People can reach under the ends of our belt conveyors, where the returning belt runs onto the end roller. Close that place from below and from the end. One piece should serve both ends of a lane, so 400 a year.

Datum: the end of the lane's side profiles, and their underside. The profiles are 30 mm wide and leave 250 mm between them. The roller's axis is 70 mm up. It lies 55 mm in at one end of the lane, and 95 to 135 mm in at the take-up end. With its belt the roller is 52 mm in radius, and the belt returns 18 mm above the underside.

M6 screws go up into the profiles' slots, 140 mm either side of the middle. At some ends two of them, 111 mm apart, also carry a control box. A finger behind an 18 mm gap needs 120 mm of distance; at the fixed roller's end leave 5 mm at most. Another plate closes the take-up end itself. At both ends a leg's top plate closes the underside from 220 to 294 mm in.

A flat pan under the profiles closes the bottom, and a lip folded up at its outer edge closes the end. Galvanised sheet of 1.5 mm is stiff enough to keep hands out, and its zinc saves a coating.

The pan is 310 mm wide, as the lane, and 218 mm long. At the fixed roller its inner edge therefore lies 163 mm beyond the nip, against 120 mm asked. At the take-up end only 83 to 123 mm remain, but the leg's top plate carries on 2 mm behind the pan's edge. Together they close the bottom to at least 159 mm from the nip.

The lip is 248 mm wide, to pass between the profiles, and 52 mm high. At the fixed roller its edge comes to 5 mm from the belt.

Four 6.6 mm holes lie 97.5 and 208.5 mm from the end, 111 mm apart for the box.

The model, in build123d:

```python
"""Nip pan, with its lip up. The end of the side profiles is x = -109, and their underside is z = 1.5."""

from build123d import *

CLEAR = {3: 3.4, 4: 4.5, 5: 5.5, 6: 6.6, 8: 9, 10: 11, 12: 13.5}


def corners(x, y):
    return [(-x, -y), (x, -y), (x, y), (-x, y)]


CONVEYOR_L = 2580
CONVEYOR_W = 310
SIDE_W = 30
PAN_L = 218
PAN_LIP = 52
BOXES = {"Speed controller": (-1137, 85, 145, 110), "Terminal box": (455, 305, 175, 120), "Button box": (805, 240, 180, 140)}  # x, width, height, depth
LUG = 13
SHEET = 1.5
SHEET_R = 2


def on_top(points, z):
    return [Pos(x, y, z) for x, y in points]


def holes(places, d, depth, lead=0):
    with Locations(*places):
        Cylinder(d / 2, depth, align=(Align.CENTER, Align.CENTER, Align.MAX), mode=Mode.SUBTRACT)
        if lead:
            Cone(d / 2, d / 2 + lead, lead, align=(Align.CENTER, Align.CENTER, Align.MAX), mode=Mode.SUBTRACT)


def rounded(points, r, inset=0):
    with BuildSketch() as sketch:
        Polygon(*points, align=None)
        if inset:
            offset(amount=-inset, kind=Kind.INTERSECTION)
        fillet(sketch.vertices(), r)
    return sketch.sketch


def folded(long, high, t, r, plane=Plane.YZ):
    """The section of an angle that is bent from sheet; its outer corner is the origin."""
    with BuildSketch(plane) as section:
        Polygon((0, 0), (long, 0), (long, t), (t, t), (t, high), (0, high), align=None)
        for corner, radius in ((0, r + t), (t, r)):
            fillet(section.vertices().sort_by_distance((corner, corner, 0))[0], radius)
    return section.sketch


BETWEEN_SIDES = CONVEYOR_W - 2 * SIDE_W
TONGUE_W = BETWEEN_SIDES - 2  # of the guards and covers that reach between the profiles
TENSION_Y = (CONVEYOR_W - SIDE_W) / 2
PAN_X = (CONVEYOR_L - PAN_L) / 2
PAN_HOLES = [(BOXES["Speed controller"][0] + PAN_X + x, y) for x, y in corners(BOXES["Speed controller"][1] / 2 + LUG, TENSION_Y)]


def pan_plan():
    """The flat, up to the lip's bend."""
    x0, x1, y = SHEET_R + SHEET - PAN_L / 2, PAN_L / 2, CONVEYOR_W / 2
    return rounded([(x0, -y), (x1, -y), (x1, y), (x0, y)], 3)


with BuildPart() as pan:
    extrude(pan_plan(), SHEET)
    extrude(Pos(-PAN_L / 2, 0) * folded(PAN_L / 2, PAN_LIP, SHEET, SHEET_R, Plane.XZ), TONGUE_W / 2, both=True)
    holes(on_top(PAN_HOLES, SHEET), CLEAR[6], SHEET)

result = pan.part
```
